- The straight link between elbow and wrist of a robot arm that lifts 5 kg.
- Lengths are measured along the tube's axis from the corner of the elbow.
- Elbow casting: 98 mm in diameter, with its face at 57 mm. An 87.85 mm spigot enters the tube for 18 mm, with eight M4 threads round it at 64 mm. A rubber band, 14 mm wide and 1 mm thick, covers the screws flush.
- Wrist casting: 74 mm in diameter, with its face at 505 mm and a 63.85 mm spigot, 18 mm long. This joint is never opened.
- Camera bracket on one side: a 24 mm high saddle for a 74 mm cylinder, centred at 470 mm. Two M4 screws sit 7 mm either side of that, with a sealed hole between them for a 2.5 mm cable.
- A 4.5 mm cable runs inside.
- Bending: 157 N m at the elbow's peak. Rain; 40 a year.

Both ends are round seats on one axis, and the outside tapers between them, so I turn the whole link from 6061. No welded flange can then pull it out of line.

Even if the full 157 N m reached the slim end, 74 mm outside and 64 inside, the stress would be 157,000 / 17,500 = 9 MPa. Strength is ample; the end fittings set the sizes.

The root is 98 mm outside and 88 mm inside, for the elbow's spigot. Its first 14 mm are turned down to 96 mm, so the band lies flush over eight countersunk M4 holes. The tube then narrows to 83 mm and tapers to 74 mm.

The last 50 mm are cylindrical, which gives the camera's saddle a true seat. Its two M4 threads and a 4 mm hole for the cable's seal end short of the wrist's spigot. That spigot is bonded into the 64 mm bore.

The part in FreeCAD (millimetres):

```python
"""Forearm tube."""

import math

import FreeCAD as App
import Part
from FreeCAD import Vector

CLEARANCE = {2: 2.4, 2.5: 2.7, 3: 3.4, 4: 4.5, 5: 5.5, 6: 6.6, 8: 9, 10: 11, 12: 13}
FOREARM = 580
BAND = 1
UPPER_TUBE_D = 98
UPPER_TUBE_BORE = 88
FOREARM_D, FOREARM_END_D, FOREARM_BORE, FOREARM_NECK, FOREARM_END = 83, 74, 64, 56, 75
TUBE_BAND, TUBE_SCREWS = 14, 8
SEAL_HOLE = 4
BRACKET_SCREWS = 7
FOREARM_BRACKET_Z = 470
FOREARM_BRACKET_ANGLE = 180


def half_section(*corners):
    """The half section of a round piece, through corners (diameter, z).
    A third number rounds that corner or, if it is negative, chamfers it."""
    points = [Vector(corner[0] / 2, 0, corner[1]) for corner in corners]
    ends, bends = [], []
    for i, point in enumerate(points):
        size = corners[i][2] if len(corners[i]) == 3 else 0
        back = (points[i - 1] - point).normalize()
        ahead = (points[(i + 1) % len(points)] - point).normalize()
        if size > 0:
            half = back.getAngle(ahead) / 2
            length = size / math.tan(half)
            middle = point + (back + ahead).normalize() * (size / math.sin(half) - size)
            first, last = point + back * length, point + ahead * length
            bends.append(Part.Arc(first, middle, last).toShape())
        elif size < 0:
            first, last = point - back * size, point - ahead * size
            bends.append(Part.LineSegment(first, last).toShape())
        else:
            first = last = point
            bends.append(None)
        ends.append((first, last))
    edges = []
    for i, bend in enumerate(bends):
        edges.append(Part.LineSegment(ends[i - 1][1], ends[i][0]).toShape())
        if bend:
            edges.append(bend)
    return Part.Face(Part.Wire(edges))


def around(d, count, z, start=None):
    """Places round a cylinder, looking outward."""
    outward = App.Placement(Vector(d / 2, 0, z), App.Rotation(Vector(0, 1, 0), 90))
    first = 180 / count if start is None else start
    return [App.Placement(Vector(0, 0, 0), App.Rotation(Vector(0, 0, 1), first + k * 360 / count)) * outward for k in range(count)]


def on(place, spots):
    return [place * spot for spot in spots]


def drilled(shape, spots, d, depth):
    # the drill starts 1 mm outside the surface
    drill = Part.makeCylinder(d / 2, depth + 1, Vector(0, 0, -depth))
    return shape.cut([drill.transformed(spot.toMatrix()) for spot in spots])


def countersunk(shape, spots, m, depth, sink=0):
    shape = drilled(shape, spots, CLEARANCE[m], depth)
    height = 0.62 * m + sink + 1.2
    cone = Part.makeCone(m / 2, 1.12 * m + sink + 1.2, height, Vector(0, 0, 1.2 - height))
    return shape.cut([cone.transformed(spot.toMatrix()) for spot in spots])


def tube_screws(d, z):
    return around(d, TUBE_SCREWS, z)


def tube_end(d, z):
    """The band's seat at the lower end of an arm tube."""
    return [(d - 2 * BAND, z, -0.3), (d - 2 * BAND, z + TUBE_BAND), (d, z + TUBE_BAND)]


def bracket_holes(d):
    """Two screws and a cable hole under a camera bracket, along z from its middle."""
    return around(d, 1, -BRACKET_SCREWS, 0) + around(d, 1, BRACKET_SCREWS, 0), around(d, 1, 0, 0)


FOREARM_BRACKET = App.Placement(Vector(0, 0, FOREARM_BRACKET_Z), App.Rotation(Vector(0, 0, 1), FOREARM_BRACKET_ANGLE))

start, end = FOREARM_NECK + 1, FOREARM - FOREARM_END
tube = half_section(
    (UPPER_TUBE_BORE, start, -0.6), *tube_end(UPPER_TUBE_D, start), (UPPER_TUBE_D, 80, 40), (FOREARM_D, 118, 150), (FOREARM_END_D, end - 50), (FOREARM_END_D, end, -0.3),
    (FOREARM_BORE, end, -0.6), (FOREARM_BORE, 190), (73, 170), (73, 115), (UPPER_TUBE_BORE, 78)).revolve(Vector(0, 0, 0), Vector(0, 0, 1), 360)
tube = countersunk(tube, tube_screws(UPPER_TUBE_D - 2 * BAND, start + TUBE_BAND / 2), 4, 6, 0.3)
screws, lead = bracket_holes(FOREARM_END_D)
tube = drilled(tube, on(FOREARM_BRACKET, screws), 4, 7)
tube = drilled(tube, on(FOREARM_BRACKET, lead), SEAL_HOLE, 7)

result = tube
Part.show(result)
```
